A nine-way plug on a motor's signal lead needs a shell, so that a tug on the cable doesn't reach the crimped contacts. Two of these pieces close round plug and cable. y runs from the cable's end toward the mating end; z = 0 is the plane where the pieces meet.
- Cable: 6 mm across, soft jacket, entering at y = 0.
- Plug: 14 mm wide and 12.8 mm high, from y = 16.6 to 30.3. At its back is a collar 16.4 mm wide, 11.6 mm high and 1.8 mm thick.
- Latch: on one narrow side of the plug, its tail ending at y = 20.6; a thumb must reach it.
- Both pieces should come from one mould, and the shell must open again for repair.
- Quantity: 120,000 a year.

One mould for both halves means that each must fit its twin turned over. So each has one hexagonal pocket for an M2 nut and, opposite, one round pocket for a screw head. With 3.2 mm of plastic under each, an M2 × 8 screw just fills the nut. PA6-GF30 is stiff enough to clamp in thin moulded walls.

The plug's collar is caught between the front wall and two inner ribs, with about 0.2 mm of play forward and 0.15 mm back. That is at the collar's edges, 5.8 mm from the plane where the pieces meet; the walls lean in by 1°, so at that plane each gap is 0.1 mm wider. Pull therefore passes from shell to plug body and bypasses the contacts. At the other end two ridges bite 0.3 mm into the jacket.

The main shell is 19.6 mm wide and stops at y = 20, just short of the latch's tail. Beyond it, a tongue 10.5 mm long covers the plug's broad face and leaves the latch's side open.

The outside slopes from 5 mm high at the cable to 7.6 mm over the plug. Three ribs across the slope give finger and thumb a hold.

The part in build123d (millimetres):

```python
"""Backshell half. Two alike close round the plug's collar and the cable; each takes one screw head and one nut."""

from math import radians, tan
from build123d import *

M2 = 2
M2_CLEAR = 2.4
PAD_X = 29.2
SIGNAL = dict(z=98.5, floor=PAD_X, gasket=(19.4, 24.4, 2.2, 1.8), size=(17, 24, 9.5), roof=(6.5, 18), wall=1.3, room=8.8, ear=2.2, recess=7.2,
              screws=[(0, -9.2), (0, 9.2)], cable=6, cable_up=4.2, arch=3.8, nose=0.3)
SIGNAL_PLUG = (14, 12.8, 13.7)
SIGNAL_PLUG_Y = 16.6
SHELL_W, SHELL_L, TONGUE_L, SHELL_WALL = 19.6, 20, 10.5, 1.3
SHELL_LOW, SHELL_HIGH, SHELL_SLOPE = 5, 7.6, (7.5, 14)
SHELL_PLAY, SHELL_STOP, SHELL_GRIP = 0.25, (6.3, 0.9), (0.3, (2, 5))  # round the plug; ribs behind it; ribs that bite the jacket
GRIP_RIBS, GRIP_Y, GRIP_PITCH, GRIP_L, GRIP_R, GRIP_SUNK = 3, 10.3, 1.4, 14, 0.6, 0.25  # for the thumb, across the slope
SHELL_SCREW, SHELL_SEAT, NUT_AF = (6.1, 4), 3.2, 4


def shape(points, plane=Plane.XY):
    """A polygon; corners with a third number are rounded."""
    with BuildSketch(plane) as sketch:
        Polygon(*[p[:2] for p in points], align=None)
        for x, y, *radius in points:
            if radius:
                fillet(sketch.vertices().sort_by_distance((x, y, 0))[0], radius[0])
    return sketch.sketch


def drafted(points, z, height, angle):
    """Foot and top of a prism whose walls lean in by angle; points run anticlockwise."""
    inset, top = height * tan(radians(angle)), []
    for before, (x, y, *radius), after in zip(points[-1:] + points, points, points[1:] + points[:1]):
        a, b = (Vector(x, y) - Vector(*before[:2])).normalized(), (Vector(*after[:2]) - Vector(x, y)).normalized()
        corner = Vector(x, y) + Vector(-a.Y - b.Y, a.X + b.X) * (inset / (1 + a.dot(b)))
        top.append((corner.X, corner.Y, *[r - inset if a.cross(b).Z > 0 else r + inset for r in radius]))
    return [shape(points, Plane.XY.offset(z)), shape(top, Plane.XY.offset(z + height))]


def shell_side(inset):
    """The backshell half as seen from its side."""
    end = SHELL_L + TONGUE_L + 1
    return shape([(-1, -1), (end, -1), (end, SHELL_HIGH - inset), (SHELL_SLOPE[1] + inset / 5, SHELL_HIGH - inset, 1), (SHELL_SLOPE[0] + inset / 5, SHELL_LOW - inset, 1), (-1, SHELL_LOW - inset)], Plane.YZ)


def shell_room():
    """The plug's collar is caught between the front wall and two ribs."""
    under, half, mouth = SHELL_HIGH - (SIGNAL_PLUG[1] + SHELL_PLAY) / 2, SHELL_W / 2 - SHELL_WALL, SIGNAL_PLUG[0] / 2 + SHELL_PLAY
    (tip, thickness), stop = SHELL_STOP, SIGNAL_PLUG_Y - SHELL_PLAY
    side = [(half, SHELL_SLOPE[0], 0.8), (half, stop - thickness), (tip, stop - thickness), (tip, stop), (half, stop), (half, SHELL_L - SHELL_WALL), (mouth, SHELL_L - SHELL_WALL),
            (mouth, SHELL_L + TONGUE_L + 2)]
    r, (bite, places) = SIGNAL["cable"] / 2, SHELL_GRIP
    with BuildPart() as room:
        loft(drafted(side + [(-p[0], *p[1:]) for p in side[::-1]], 0, SHELL_HIGH, 1), ruled=True)
        extrude(shell_side(under), SHELL_W, both=True, mode=Mode.INTERSECT)
        teeth = [p for y in places for p in ((r, y - 0.6), (r - bite, y - 0.2), (r - bite, y + 0.2), (r, y + 0.6))]
        revolve(shape([(0, -1), (r, -1), *teeth, (r, SHELL_SLOPE[0] + 1), (0, SHELL_SLOPE[0] + 1)]), Axis.Y)
    return room.part


x, y = SHELL_SCREW
half, tongue = SHELL_W / 2, SIGNAL_PLUG[0] / 2
side = [(half, 0, 1), (half, SHELL_L, 0.8), (tongue, SHELL_L), (tongue, SHELL_L + TONGUE_L, 0.6)]
with BuildPart() as part:
    loft(drafted(side + [(-p[0], *p[1:]) for p in side[::-1]], 0, SHELL_HIGH + 1, 1), ruled=True)
    extrude(shell_side(0), SHELL_W, both=True, mode=Mode.INTERSECT)
    rise = (SHELL_HIGH - SHELL_LOW) / (SHELL_SLOPE[1] - SHELL_SLOPE[0])
    with BuildSketch(Plane.YZ):
        with Locations(*[(at, SHELL_LOW + (at - SHELL_SLOPE[0]) * rise - GRIP_SUNK) for at in (GRIP_Y + (k - (GRIP_RIBS - 1) / 2) * GRIP_PITCH for k in range(GRIP_RIBS))]):
            Circle(GRIP_R)
    extrude(amount=GRIP_L / 2, both=True)
    add(shell_room(), mode=Mode.SUBTRACT)
    with Locations((x, y), (-x, y)):
        Hole(M2_CLEAR / 2, SHELL_HIGH)
    with BuildSketch(Plane.XY.offset(SHELL_LOW + 0.5)):
        with Locations((x, y)):
            RegularPolygon(NUT_AF / 2 + 0.15, 6, major_radius=False, rotation=30)
        with Locations((-x, y)):
            Circle(M2 + 0.25)
    extrude(amount=SHELL_SEAT - SHELL_LOW - 0.5, taper=1, mode=Mode.SUBTRACT)

result = part.part
```
